Please draw a holder for the thermal camera under our survey drone. The camera is a round core, 24 mm across and 17.5 mm long, 18 g, looking forward. It has two M3 threads in its back, 8 mm left and right of its axis, and a lead with a 10 x 4.5 mm plug that leaves from the middle of the back.

Its axis must run level, 45 mm below a flat aluminium lid. The lid has two 3.4 mm holes directly above the axis, 10 mm apart fore and aft, with the camera's back 7.5 mm behind their midpoint; screws come from above. An altimeter housing stands alongside, its wall 17 mm from the camera's axis. The core wants protection from knocks at the sides and from behind. Landings at 1 m/s shake it. We build 60 craft a year, one camera on each.

A closed cup protects the core best: 30 mm outside, 20 mm long, bored 24.4 mm from the front, with a 2.5 mm back wall. Its side stays 2 mm clear of the altimeter housing. The core slides in from the front, and two M3 screws through the back wall hold it. Between them an upright slot of 12 x 5.5 mm passes the plug; set on end, it keeps clear of the screw holes.

The cup hangs from a web 9 mm thick and 18 mm deep, which ends in a 13 x 20 mm foot against the lid. Two brass inserts go into the top, 10 mm apart. The 9 mm thickness leaves 2.5 mm of nylon on each side of their holes.

For an 18 g camera PA12 is ample. Cup, web and foot print as one piece from powder, with no joint to shake loose.

The model, in CadQuery:

```python
"""Camera arm."""

import cadquery as cq

M3_HOLE = 3.4
INSERT_D = 4
INSERT_HOLE = 7.5
ARM_Z = 210
PLATE_T = 1.5
BAY_H = 38
BAY_Z = ARM_Z - BAY_H / 2
BELLY_Z = BAY_Z - PLATE_T
PLUG_WAY = (12, 5.5)  # a slot that passes the 10 x 4.5 plug of a unit's lead
DAMPER_T = 3
BOX_H = 63
BOX_TOP = BELLY_Z - DAMPER_T
BOX_Z = BOX_TOP - BOX_H
LID_Z = BOX_Z - PLATE_T
CAN_Z = 77
CAN_D = 30
CAN_L = 20
CAN_SCREW = 8
CAN_ARM_SCREW = 5
CAN_BORE = 24.4
CAN_WALL = 2.5


def plug_way(length):
    w, l = PLUG_WAY
    return (
        cq.Workplane("XZ", origin=(0, CAN_L / 2, 0))
        .rect(l, w)
        .extrude(length)
        .edges("|Y")
        .fillet(1.5)
    )


drop = LID_Z - CAN_Z

can = (
    cq.Workplane("XZ", origin=(0, CAN_L / 2, 0))
    .circle(CAN_D / 2)
    .extrude(CAN_L)
    .edges("%CIRCLE")
    .fillet(1)
)
stem = cq.Workplane("XY").box(9, CAN_L - 2, drop, centered=(True, True, False))
head = cq.Workplane("XY", origin=(0, 0, drop - 3)).box(
    13, CAN_L, 3, centered=(True, True, False)
)
can_bore = (
    cq.Workplane("XZ", origin=(0, CAN_L / 2 - CAN_WALL, 0))
    .circle(CAN_BORE / 2)
    .extrude(CAN_L - CAN_WALL)
)
can_screws = (
    cq.Workplane("XZ", origin=(0, CAN_L / 2, 0))
    .pushPoints([(CAN_SCREW, 0), (-CAN_SCREW, 0)])
    .circle(M3_HOLE / 2)
    .extrude(CAN_WALL)
)
inserts = (
    cq.Workplane("XY", origin=(0, 0, drop))
    .pushPoints([(0, CAN_ARM_SCREW), (0, -CAN_ARM_SCREW)])
    .circle(INSERT_D / 2)
    .extrude(-INSERT_HOLE)
)

arm = (
    can.union(stem)
    .union(head)
    .cut(can_bore)
    .cut(plug_way(CAN_WALL))
    .cut(can_screws)
    .cut(inserts)
)

result = arm
```
